- Two of these, left and right, carry and guide a drip drawer in the base of a kiosk. 200 a year.
- They lie on two steel cross tubes, each 40 mm wide, with 505 mm between them. Datum: the tubes' top faces and the drawer's centreline.
- Drawer: 214 mm wide, 870 mm long, about 7.6 kg brim-full. It is pushed in and pulled out by hand every day and needs 1 to 2 mm of side play.
- The drawer extends about 150 mm beyond the front tube and 130 mm beyond the rear one.
- Outward, a portal's legs stand 117 mm from the centreline.
- Ahead of the front tube, an upright rib stands at either side: it begins 95.5 mm from the tube, and its inner face is 110.25 mm from the centreline.
- Above the tubes, the drawer has 75 mm of height in the portal, and its end plates take 66 of that.
- Damp; coated together with the frame.

A ledge to slide on and a fence to steer by make an angle, so I saw it from stock: 20 x 20 x 2 mm, S235, 800 mm long. It is welded to both tubes.

The level leg is only 2 mm thick, which leaves 7 mm over the drawer's end plates in the portal. The upright leg's inner face stands 108.5 mm from the centreline, for 1.5 mm of play, and its outer face stays 6.5 mm clear of the portal.

Each runner bears about 40 N. Taken at mid-span, that gives 40 x 505 / 4 = 5,050 N mm. With a section modulus near 200 mm³ the stress is 25 MPa, and the sag is 0.2 mm.

The 800 mm length reaches 83.5 mm past the front tube, which keeps it 12 mm short of the ribs, and 131.5 mm past the rear one, so the drawer is guided almost from end to end. A plain length of angle fits either side when turned round.

The part in CadQuery (millimetres):

```python
"""Tray runner. The origin is the angle's outer lower corner at mid-length: level with the tubes' top faces, 110.5 mm from the drawer's centreline.
x points toward the centreline, y up and z along the drawer."""

import cadquery as cq

DECK = 2
RUNNER_W = 20
RUNNER_L = 800

result = (
    cq.Workplane("XY")
    .polyline([(0, 0), (RUNNER_W, 0), (RUNNER_W, DECK), (DECK, DECK), (DECK, RUNNER_W), (0, RUNNER_W)])
    .close()
    .extrude(RUNNER_L / 2, both=True)
)
```
